- Carries a robot's wrist block between two cheeks and joins it to the roll joint. Its weight hangs over a metre from the shoulder, so it counts.
- Datum: wrist centre; bend axis y, x rearward.
- Wrist block: 92 mm wide, bends ±133°. Its nose, 80 mm high, ends 120 mm ahead.
- Bend gear's plate: face y −70, Ø91 spigot, eight M3 on Ø98, two 4 mm dowels on Ø99.
- Opposite bearing: Ø52 × 7 from face y 70; its retainer takes M4 on 46 × 46.
- Motor: 60 mm square, 120 long, across the arm from y −70 at x 220; its plate takes M5 on 44 × 78.
- Side covers: M4 at x 72, 158, 270, 330, z ±45.
- Roll joint: face x 500, Ø50 pilot, eight M6 and a 5 mm dowel on Ø64; leads pass through.
- Leads, on face y 70: clip, M4 at x 144, z 0; coupling, M4 at x 225, z ±41; anchor, M3 at x 50 and 58, z −18.
- Bend zero: a 5 mm gauge pin passes the cheek at y 70 into the wrist, at x −40, z 0; an M6 plug closes the hole.
- Loads: 200 N at x −132; peak 198 N m roll, 107 N m bend.
- Must pass a 270 mm round hatch. Coolant. 600 a year.

Weight so far out decides for aluminium, and a hollow body with a motor inside decides for a cored sand casting. The seats, the side faces and the neck's end are milled.

The cheeks stand 96 mm apart, 2 mm clear of the wrist on each side, and are 22 mm thick to hold gear and bearing. Behind them the body is a box with 9 mm side walls. At 140 mm wide it takes the 120 mm motor crosswise.

The slot ends 96 mm behind the axis, then slopes back to 130 at top and bottom. At 133° the nose's corner comes to x 111, z 60. A straight end at 96 would be hit; the slope leaves about 10 mm.

The neck is 78 mm outside and 62 inside, with four ribs. The tool load bends it by 200 × 0.632 = 126 N m, under 5 MPa even without the ribs. Its end closes in to give the M6 threads 15 mm of depth.

CAD program (CadQuery, mm):

```python
"""Forearm."""

import math
import cadquery as cq

STOCK = 3
LEAD_IN = 0.5
PLAY = 0.04
PRESS = 0.02
END_FLOAT = 0.5
PITCH = {3: 0.5, 4: 0.7, 5: 0.8, 6: 1}
DOWEL_L = {4: 10, 5: 12}  # ISO 2338. Each dowel is pressed half its length into this part

THIN_BEARING = (40, 52, 7)  # 6808: bore, outside, width
ROLL_PILOT = 3
J5_CENTRES = 220
MOTOR_SLOTS = (44, 78)
MOTOR_WINDOW = (68, 64)
RETAINER_HOLES = 46
BEARING_LIP = 47
FORK_R, FORK_LONG, FORK_HALF, SLOT_HALF, SLOT_END, CROWN, FORK_WALL = 60, 340, 70, 48, 130, 6, 7
SLOT_NOSE = (96, 28)  # the slot's end slopes from the crown to here
CHEEK_BEVEL = 3
NECK_R, NECK_END, RIB_R, RIB_T, NECK_PILOT, NECK_CIRCLE = 39, 500, 55, 12, 50, 64
COUPLING_AT = 225
COUPLING_SCREWS = 82
SIDE_SCREWS_AT = [(x, z) for x in (-98, -12, 100, 160) for z in (-45, 45)]  # from the cover's middle
J5_BORE = 91
J5_PLATE_CIRCLE = 98
J5_DOWEL_CIRCLE = 99
J5_ZERO_R = 40


def facing(s, x=0, y=0):
    """The plane through (x, y, 0) that looks along +Y or -Y."""
    return cq.Workplane(cq.Plane((x, y, 0), (1, 0, 0), (0, s, 0)))


def oblong(wide, high, radius):
    return cq.Sketch().rect(wide, high).vertices().fillet(radius)


def spin(on, profile):
    """Revolves a profile of (radius, height) about the plane's normal, at each point on the plane."""
    solid = cq.Workplane("XZ").polyline(profile).close().revolve(360, (0, 0, 0), (0, 1, 0)).val()
    return on.eachpoint(lambda loc: solid.moved(loc), True)


def tap_drill(m):
    return round(m - PITCH[m] + 0.01, 1)


def tapped(on, m, depth, through=False):
    r, core, deep = m / 2, tap_drill(m) / 2, depth + 3 * PITCH[m]
    if through:
        below = [(0, -depth)]
    else:
        below = [(core, -depth), (core, -deep), (0, -deep - core * math.tan(math.radians(31)))]
    return spin(on, [(0, 0), (r, 0), (r, -depth), *below])


def pressed(on, d):
    r, depth = (d - PRESS) / 2, DOWEL_L[d] / 2 + 2
    return spin(on, [(0, 0), (r, 0), (r, -depth), (0, -depth - r * math.tan(math.radians(31)))])


def bore(on, steps):
    """Stepped bores, each step with its lead-in."""
    profile, top = [(0, STOCK), (steps[0][0] / 2 + LEAD_IN, STOCK)], 0
    for d, deep in steps:
        profile += [(d / 2 + LEAD_IN, -top), (d / 2, -top - LEAD_IN), (d / 2, -deep)]
        top = deep
    return spin(on, [*profile, (0, -top)])


left, right = facing(-1, 0, -FORK_HALF), facing(1, 0, FORK_HALF)
neck_end = cq.Workplane("YZ", origin=(NECK_END, 0, 0))

FORK_J5_SEAT = bore(left, [(J5_BORE, FORK_HALF - SLOT_HALF)])
FORK_J5_TAPS = tapped(left.polarArray(J5_PLATE_CIRCLE / 2, 22.5, 360, 8), 3, 8)
FORK_PLATE_TAPS = tapped(facing(-1, J5_CENTRES, -FORK_HALF).rarray(*MOTOR_SLOTS, 2, 2), 5, FORK_WALL + 2, True)
FORK_BEARING_SEAT = bore(right, [(THIN_BEARING[1] + PLAY / 2, THIN_BEARING[2] + 2 * END_FLOAT), (BEARING_LIP, FORK_HALF - SLOT_HALF)])
FORK_RETAINER_TAPS = tapped(right.rarray(RETAINER_HOLES, RETAINER_HOLES, 2, 2), 4, 9)
FORK_COVER_TAPS = [tapped(facing(s, FORK_LONG / 2, s * FORK_HALF).pushPoints(SIDE_SCREWS_AT), 4, 11) for s in (-1, 1)]
FORK_CLIP_TAP = tapped(right.pushPoints([(144, 0)]), 4, FORK_WALL + 2, True)
FORK_ANCHOR_TAPS = tapped(right.pushPoints([(50, 18), (58, 18)]), 3, 9)
FORK_NECK_SEAT = bore(neck_end, [(NECK_PILOT, ROLL_PILOT + 1)])
FORK_NECK_TAPS = tapped(neck_end.polarArray(NECK_CIRCLE / 2, 0, 360, 8), 6, 15)
FORK_NECK_DOWEL = pressed(neck_end.polarArray(NECK_CIRCLE / 2, 22.5, 360, 1), 5)
FORK_J5_DOWELS = pressed(left.polarArray(J5_DOWEL_CIRCLE / 2, 90, 360, 2), 4)
FORK_COUPLING_TAPS = tapped(right.pushPoints([(COUPLING_AT, s * COUPLING_SCREWS / 2) for s in (-1, 1)]), 4, FORK_WALL + 2, True)
FORK_ZERO = facing(1, -J5_ZERO_R, FORK_HALF).circle(tap_drill(6) / 2).extrude(-(FORK_HALF - SLOT_HALF))
FORK_ZERO_TAP = tapped(right.pushPoints([(-J5_ZERO_R, 0)]), 6, 8, True)  # for the plug that closes it


def forearm_body():
    body = (
        cq.Workplane("XZ", origin=(FORK_LONG / 2, 0, 0))
        .slot2D(FORK_LONG + 2 * FORK_R, 2 * FORK_R)
        .extrude(FORK_HALF + 2, both=True)
    )
    crowned = (
        cq.Workplane("YZ", origin=(SLOT_END, 0, 0))
        .moveTo(-FORK_HALF, -FORK_R)
        .lineTo(-FORK_HALF, FORK_R)
        .threePointArc((0, FORK_R + CROWN), (FORK_HALF, FORK_R))
        .lineTo(FORK_HALF, -FORK_R)
        .threePointArc((0, -FORK_R - CROWN), (-FORK_HALF, -FORK_R))
        .close()
        .extrude(FORK_LONG - SLOT_END)
    )
    shoulder = cq.Workplane("YZ", origin=(FORK_LONG, 0, 0))
    crowned_end = (
        shoulder.moveTo(-FORK_HALF, 0)
        .lineTo(-FORK_HALF, FORK_R)
        .threePointArc((0, FORK_R + CROWN), (FORK_HALF, FORK_R))
        .lineTo(FORK_HALF, 0)
        .close()
        .revolve(180, (0, 0, 0), (1, 0, 0))
    )
    neck = cq.Workplane("YZ", origin=(FORK_LONG, 0, 0)).circle(NECK_R).extrude(NECK_END + 2 - FORK_LONG)
    body = body.union(crowned).union(crowned_end).union(neck)
    rib = (
        cq.Workplane("YZ", origin=(FORK_LONG, 0, 0))
        .polyline([(-RIB_T / 2 - 1, 30), (RIB_T / 2 + 1, 30), (RIB_T / 2, RIB_R), (-RIB_T / 2, RIB_R)])
        .close()
        .extrude(NECK_END + 2 - FORK_LONG)
        .edges("|X and >Z")
        .fillet(2)
    )
    for a in (0, 90, 180, 270):
        body = body.union(rib.rotate((0, 0, 0), (1, 0, 0), a))
    return body


def cheek_bevel(s):
    """What the bevel takes off a cheek's inner edge."""
    out = FORK_R + CHEEK_BEVEL
    cheek = (
        facing(-s, FORK_LONG / 2, s * (SLOT_HALF + CHEEK_BEVEL))
        .slot2D(FORK_LONG + 2 * FORK_R, 2 * FORK_R)
        .extrude(CHEEK_BEVEL, taper=45)
    )
    return (
        cq.Workplane(origin=((SLOT_NOSE[0] - out) / 2, s * (SLOT_HALF + CHEEK_BEVEL / 2), 0))
        .box(SLOT_NOSE[0] + out, CHEEK_BEVEL, 2 * out)
        .cut(cheek)
    )


def forearm_slot():
    (x, z), out, crown = SLOT_NOSE, FORK_R + 20, FORK_R + CROWN
    return (
        cq.Workplane("XZ")
        .polyline([(-out, -out), (SLOT_END, -out), (SLOT_END, -crown), (x, -z), (x, z), (SLOT_END, crown), (SLOT_END, out), (-out, out)])
        .close()
        .extrude(SLOT_HALF, both=True)
        .edges(cq.selectors.BoxSelector((x - 1, -1, -z - 1), (x + 1, 1, z + 1)))
        .fillet(10)
        .union(cheek_bevel(-1))
        .union(cheek_bevel(1))
    )


def forearm_rooms():
    """The hollow of body and neck, the windows under the covers, and the cored seats"""
    front, side, high = SLOT_END + FORK_WALL, FORK_HALF - FORK_WALL - 2, FORK_R - FORK_WALL + 1
    rooms = (
        cq.Workplane(origin=((front + FORK_LONG + high) / 2, 0, 0))
        .box(FORK_LONG + high - front, 2 * side, 2 * high)
        .edges("|Y and <X")
        .fillet(8)
        .edges("|Y and >X")
        .fillet(high - 1)
        .faces("<Y or >Y")
        .edges()
        .fillet(5)
    )
    x, z, ramp = SLOT_NOSE[0] + FORK_WALL, SLOT_NOSE[1] - 3, SLOT_END - 1
    nose = (
        cq.Workplane("XZ")
        .polyline([(x, -z), (ramp, -high), (front + 12, -high), (front + 12, high), (ramp, high), (x, z)])
        .close()
        .extrude(SLOT_HALF, both=True)
        .edges("|Y and (not >X)")
        .fillet(5)
    )
    neck = spin(
        cq.Workplane("YZ"),
        [(0, FORK_LONG), (NECK_R - 8, FORK_LONG), (NECK_R - 8, NECK_END - 40), (NECK_PILOT / 2 - 2, NECK_END - 26), (NECK_PILOT / 2 - 2, NECK_END + 2), (0, NECK_END + 2)],
    )
    motor = facing(-1, J5_CENTRES, -FORK_HALF - 2).placeSketch(oblong(*MOTOR_WINDOW, 5)).extrude(-20)
    rooms = rooms.union(nose).union(neck).union(motor)
    for s, d, start in ((-1, J5_BORE, 275), (1, BEARING_LIP, 170)):
        outside = s * (FORK_HALF + 2)
        window = facing(s, (start + 370) / 2, outside).placeSketch(oblong(370 - start, MOTOR_WINDOW[1], 16)).extrude(-20)
        core = facing(s, 0, s * SLOT_HALF).circle(d / 2 - STOCK).extrude(FORK_HALF + 2 - SLOT_HALF)
        pocket = facing(-s, 94, outside).placeSketch(oblong(60, 60, 10)).extrude(14, taper=5)
        rooms = rooms.union(window).union(core).union(pocket)
    return rooms


envelope = cq.Workplane(origin=(NECK_END - 300, 0, 0)).box(600, 2 * FORK_HALF, 200)
part = forearm_body().cut(forearm_slot()).cut(forearm_rooms()).intersect(envelope)

for seat in (FORK_J5_SEAT, FORK_BEARING_SEAT, FORK_NECK_SEAT):
    part = part.cut(seat)
for holes in (FORK_J5_TAPS, FORK_PLATE_TAPS, FORK_RETAINER_TAPS, *FORK_COVER_TAPS, FORK_CLIP_TAP, FORK_NECK_TAPS, FORK_COUPLING_TAPS,
              FORK_ANCHOR_TAPS, FORK_NECK_DOWEL, FORK_J5_DOWELS, FORK_ZERO, FORK_ZERO_TAP):
    part = part.cut(holes)

result = part
```
